This panel closes the right side of a benchtop laboratory robot and carries its swing-up door; 40 are needed a year. With y back from the base's front edge and z up from the bench, it covers y 1 to 536 from z 38 to 640 in front and 650 behind, and is held by M4 post slots at y 42 and 520 and M5 rail ends at (22, 630) and (520, 640); another rail's underside is at z 336. Outside it takes M5 studs for the door pivot (104, 626) and a 165 N gas spring (321, 626), an M4 door stop (22, 600) and an M4 cover at (270, 552), (350, 552) and (350, 636), while a cable runs close to its inner face, door arms pass 10 mm outside the posts, and a 48 mm beaker at y 378 must leave sideways, its top at z 217.

The panel must carry door loads, stay thin and let a hand in. I rout it from 6 mm phenolic laminate, which is stiff, withstands splashes and needs no tool. That leaves 4 mm to the door arms.

The opening runs from y 66 to 438 and up to z 326. It stays 10 mm below the rail and leaves 109 mm above the lifted beaker for the hand. It is open at the bottom, so nothing has to be lifted over a sill. Its upper corners have 15 mm radii.

Left bare, the opening would also let a hand reach the masts while they move: only the front door has a switch that stops them, and a pipette tip driven down with up to 61 N can pierce a finger. So the panel has M4 threads for a hinged flap and a safety switch, and a hole for the switch's lead.

I ask the robot's designer for the flap: clear polycarbonate, 4 mm thick and 392 x 296 mm, which laps the opening by 10 mm at both sides and the top and stays 2 mm above the base. It hangs from a sprung piano hinge 380 mm long and 1 mm thick, whose four M4 x 10 screws at z 348 reach 5 mm into the panel. The springs shut it when let go, and an arm in the opening holds it up. By its weight alone it would hang 3 x 298/150 = 6 mm open at its lower edge, as the hinge's pin lies about 3 mm outside its middle, and the switch, which comes on within 5 mm, might stay off. A coded magnetic switch like the door's stands 2 mm behind its rear edge, with the magnet on the flap. The switch lets go at 15 mm, so the drives stop once the flap's lower edge is 15 x 298/258 = 17 mm out. Hinge and switch stand on 4 mm of packing, level with the flap. The shut flap lies 18 mm behind the door's side, and the hinge 69 mm below the sweep of the door arms.

I ask the designer of the electrics to wire this switch in series with the door's. The left panel has the same opening, and I ask its designer for the same flap and switch, with the flap cut out round the door switch there. The robot must not run until both sides have them.

Screws for the studs and cover come from inside and are countersunk, so no head catches a cable. The gas spring's 165 N on the 3.15 mm straight part of an M5 hole gives 165/(5 x 3.15) = 10 MPa, which laminate bears easily. The outer screws into posts and rails sit in counterbores 2 mm deep, which keeps their heads low beside the moving door.

The model, in build123d:

```python
"""Side panel."""

from build123d import *

RIGHT = (1, 0, 0)
LEFT = (-1, 0, 0)
CUT = Mode.SUBTRACT
CLEAR = {3: 3.4, 4: 4.5, 5: 5.5, 6: 6.6}
SUNK_HEAD = 2.24  # head diameter of ISO 10642, over the thread
CELL = 20
HALF = CELL / 2
BASE_T = 18
FOOT_H = 20
FLOOR = FOOT_H + BASE_T
FRONT_POST_Y = 32
REAR_POST_Y = 520
FRONT_TOP, REAR_TOP = 640, 650
REAR_FACE = REAR_POST_Y + HALF
TOP_RAILS = [(FRONT_POST_Y - HALF, FRONT_TOP - HALF), (REAR_POST_Y, REAR_TOP - HALF)]
PANEL_T = 6
SKIN_Y = REAR_FACE + PANEL_T
SIDE_FRONT, SIDE_OPENING, SIDE_OPENING_TOP, SIDE_OPENING_R = 1, (66, 438), 326, 15
SIDE_SCREWS = [(FRONT_POST_Y + HALF, z) for z in (100, 400)] + [(REAR_POST_Y, z) for z in (72, 208, 345, 588)]
SIDE_SINK = 2
CHEEK_WINDOW = [(39, 602, 20), (139, 603, 19), (139, 514, 19), (97, 499, 60), (39, 469, 18)]
PIVOT = (104, 626)
ANCHOR = (321, 626)
STOP_RING = (10, 18, 6)
DOOR_STOP = (FRONT_POST_Y - HALF, PIVOT[1] - (CHEEK_WINDOW[1][0] - STOP_RING[1] / 2 - PIVOT[0]))
HINGE_COVER_SCREWS = [(350, 552), (350, 636), (270, 552)]
# A clear flap shuts the opening; its safety switch stands behind its rear edge
FLAP_HINGE_SCREWS = [(y, 348) for y in (72, 192, 312, 432)]
FLAP_SWITCH_SCREWS, FLAP_SWITCH_LEAD = [(469, z) for z in (69, 91)], (469, 80)


def seat(point, way, along=None):
    """A place whose z points along way."""
    return Location(Plane(origin=point, x_dir=along, z_dir=way))


def contour(corners, mode=Mode.ADD):
    with BuildSketch() as shape:
        Polygon(*[corner[:2] for corner in corners], align=None)
        for u, v, *radius in corners:
            if radius:
                fillet(shape.vertices().sort_by_distance((u, v, 0))[0], radius[0])
    add(shape.sketch, mode=mode)


def bored(points, way, d, depth):
    """Flat-bottomed or through holes in the face that looks along way."""
    with Locations(*[seat(point, way) for point in points]):
        Cylinder(d / 2, depth, align=(Align.CENTER, Align.CENTER, Align.MAX), mode=CUT)


def counterbored(points, way, thread, depth, d, sink):
    bored(points, way, CLEAR[thread], depth)
    bored(points, way, d, sink)


def countersunk(points, way, thread, depth, sink=0):
    """For ISO 10642 heads, which lie sink below the face."""
    bored(points, way, CLEAR[thread], depth)
    rim = SUNK_HEAD * thread / 2 + sink
    with Locations(*[seat(point, way) for point in points]):
        Cone(CLEAR[thread] / 2, rim, rim - CLEAR[thread] / 2, align=(Align.CENTER, Align.CENTER, Align.MAX), mode=CUT)


def on_x(x, points):
    return [(x, y, z) for y, z in points]


(front, rear), top, r = SIDE_OPENING, SIDE_OPENING_TOP, SIDE_OPENING_R
with BuildPart() as side:
    with BuildSketch(Plane.YZ):
        contour([(SIDE_FRONT, FLOOR), (front, FLOOR), (front, top, r), (rear, top, r), (rear, FLOOR), (SKIN_Y, FLOOR), (SKIN_Y, REAR_TOP), (SIDE_FRONT, FRONT_TOP, 6)])
    extrude(amount=PANEL_T)
    counterbored(on_x(PANEL_T, SIDE_SCREWS), RIGHT, 4, PANEL_T, 9, SIDE_SINK)
    counterbored(on_x(PANEL_T, TOP_RAILS), RIGHT, 5, PANEL_T, 11, SIDE_SINK)
    bored(on_x(PANEL_T, [DOOR_STOP]), RIGHT, CLEAR[4], PANEL_T)
    countersunk(on_x(0, HINGE_COVER_SCREWS), LEFT, 4, PANEL_T)  # flush inside, where a cable passes
    countersunk(on_x(0, [PIVOT, ANCHOR]), LEFT, 5, PANEL_T)
    bored(on_x(PANEL_T, FLAP_HINGE_SCREWS + FLAP_SWITCH_SCREWS), RIGHT, 4, PANEL_T)  # M4 threads
    bored(on_x(PANEL_T, [FLAP_SWITCH_LEAD]), RIGHT, CLEAR[4], PANEL_T)

result = side.part
```
